This is the visible lid of a black steel display cabinet, seen at eye level from three sides, so its edge and corners matter. It covers a frame 990 × 430 mm and should overhang it slightly all round.

Two stiffeners run lengthwise under it, 110 mm either side of the middle. They are 992 mm long and 14.4 mm high, get welded to its underside, and rest on the frame. They take all the fixings, and the lid's edge should hide them. A pull of up to 200 N forward on the front edge is possible; no goods are stored on top. People lift it by the long edges during assembly. One per cabinet, 1,000 a year, and the lighter the better.

With stiffeners below, the skin can be 0.6 mm DC01. Edges folded down to 15 mm overall just hide the 14.4 mm stiffeners. At 1000 × 440 mm, the lid overhangs the frame by 5 mm all round.

The long edges are where hands and the forward pull go, so they return inward by 8 mm. The same return at the ends would run into the stiffeners, which stop 4 mm short of the outside. The ends get an open hem instead, 1.8 mm thick with its 0.6 mm gap, leaving about 2 mm.

Sharp sheet corners at eye level won't do. Tabs on the long edges wrap round a 5 mm radius and run 15 mm along the ends, where they are welded and dressed. That puts the upright seam on a flat face, where a grinder can reach it. A second seam, about 24 mm long, follows the top edge round each corner, between tab and skin. It gapes 0.6 mm across and 0.6 mm down, so it is welded with filler and dressed to the 1.2 mm outside radius of the folds.

At 1,000 a year, laser and press brake make it without a drawing die. It is powder coated with its stiffeners.

The part in CadQuery (millimetres):

```python
"""Top. Tabs of the long edges wrap round the corners, which are welded shut and dressed."""

import cadquery as cq

WIDTH = 1000
DEPTH = 440
TOP_H = 15
TOP_R = 5
PANEL = 0.6
WELD_GAP = 0.2
HEM = 6
TOP_RETURN, TOP_RELIEF, TOP_TAB = 8, 1.5, 15


def block(w, d, bottom, top):
    """Box centred on the Z axis, between two heights."""
    return cq.Workplane("XY", origin=(0, 0, bottom)).box(w, d, top - bottom, centered=(True, True, False))


def hemmed(w, h, t, length):
    """Sheet with two edges folded down and hemmed inward."""
    r = 1.5 * t
    sheet = (
        block(w, length, r - h, 0).edges("|Y and >Z").fillet(2 * t)
        .cut(block(w - 2 * t, length, r - h, -t).edges("|Y and >Z").fillet(t))
    )
    hem = (
        cq.Workplane("XZ")
        .moveTo(-w / 2, r - h)
        .threePointArc((r - w / 2, -h), (2 * r - w / 2, r - h))
        .lineTo(2 * r - w / 2, HEM * t - h)
        .lineTo(2 * r - t - w / 2, HEM * t - h)
        .lineTo(2 * r - t - w / 2, r - h)
        .threePointArc((r - w / 2, t - h), (t - w / 2, r - h))
        .close()
        .extrude(length / 2, both=True)
    )
    return sheet.union(hem).union(hem.mirror("YZ"))


def returned(y, h, inward, t, length):
    """Sheet with its long edges folded down and then inward."""
    return (
        block(length, 2 * y, -h, 0).edges("|X").fillet(2 * t)
        .cut(block(length, 2 * (y - t), t - h, -t).edges("|X").fillet(t))
        .cut(block(length, 2 * (y - inward), -h, -h / 2))
    )


between = DEPTH - 2 * (TOP_R + TOP_TAB)

panel = (
    block(WIDTH - 4 * PANEL, DEPTH - 4 * PANEL, -PANEL, 0)
    .edges("|Z").fillet(TOP_R - 2 * PANEL)
)

low, high = 2 * PANEL - TOP_H, -2 * PANEL
tabs = (
    block(WIDTH, DEPTH, low, high).edges("|Z").fillet(TOP_R)
    .cut(block(WIDTH - 2 * PANEL, DEPTH - 2 * PANEL, low, high).edges("|Z").fillet(TOP_R - PANEL))
    .cut(block(WIDTH, between, low, high))
)

result = (
    returned(DEPTH / 2, TOP_H, TOP_RETURN, PANEL, WIDTH - 2 * (TOP_R + TOP_RELIEF))
    .union(hemmed(WIDTH, TOP_H, PANEL, between - 2 * WELD_GAP))
    .union(panel)
    .union(tabs)
)
```
